Please design the pan that catches leaks under the four water columns of a floor-standing purifier. A leak sensor, 30 mm across and 12 mm high, is stuck to its floor and stops the system.

Sizes are in mm from the cabinet's centre at floor level, x forward, y toward the column bay's door. The pan lies loose on a flat base at z = 82. The columns cover x = -250 to 155 and y = 39 to 129, and end at z = 129. They are pulled out toward the door, and their sockets may drip.

Around it stand a partition at y = 2, whose end flanges lie at x = -281 and 188; a rear panel flange that reaches x = -265 at y = 160 to 162; the door's lower flange from y = 235; and a caster's washer, 30 mm across, at x = -245, y = 210. The sensor sits at x = -150, y = 45. The water is at 5 to 45 °C. We build 400 cabinets a year, with one such pan in each.

Only a little water has to be held, since the sensor stops the system, but drips must be caught over the whole bay. The pan therefore fills the floor: 463 x 228 mm at the rim, with 3 mm left to the partition's end flanges and to the door's flange. A column that is being drawn out still drips into it.

It is vacuum formed from 2 mm ABS. For 400 a year a simple forming tool is enough, where an injection mould of this size would be hard to repay. The walls lean 3° and the lower edges are rounded 6 mm, so that the sheet leaves the tool and doesn't thin sharply in the corners.

The rear outer corner is cut off by 90 mm each way. A square corner would hit the rear panel's flange and the caster's washer; the slope clears them by 3.5 and almost 10 mm.

At 25 mm high it holds 980 cm² x 2.3 cm = 2.25 L. The floor is flat, but on ABS water stands 3 to 4 mm deep before it runs on. With the cabinet level, up to 980 cm² x 0.4 cm, or about 0.4 L, may thus gather before the sensor is wet, well under what the pan holds.

The model, in CadQuery:

```python
"""Column pan, with its underside at z = 0 and y counted from the partition's face: in the cabinet it sits 2 mm further along y and 82 mm higher."""

from math import sqrt
import cadquery as cq

PAN_X, PAN_Y, PAN_H, PAN_T, PAN_CORNER = (-278, 185), (-230, -2), 25, 2, 90  # drawn on the -y side, and mirrored at the end
CAP_DRAFT = 3


def pan_body(inset):
    """The rear outer corner is cut off for the rear panel's flange and the caster's washer."""
    x0, x1 = PAN_X[0] + inset, PAN_X[1] - inset
    y0, y1 = PAN_Y[0] + inset, PAN_Y[1] - inset
    corner = PAN_CORNER - inset * (2 - sqrt(2))
    rim = (
        cq.Sketch()
        .polygon([(x0, y1), (x0, y0 + corner), (x0 + corner, y0), (x1, y0), (x1, y1), (x0, y1)])
        .vertices()
        .fillet(12 - inset)
        .reset()
    )
    return (
        cq.Workplane("XY", origin=(0, 0, PAN_H))
        .placeSketch(rim)
        .extrude(-(PAN_H - inset), taper=CAP_DRAFT)
        .faces("<Z")
        .edges()
        .fillet(6 - inset)
    )


result = pan_body(0).cut(pan_body(PAN_T)).mirror("XZ")
```
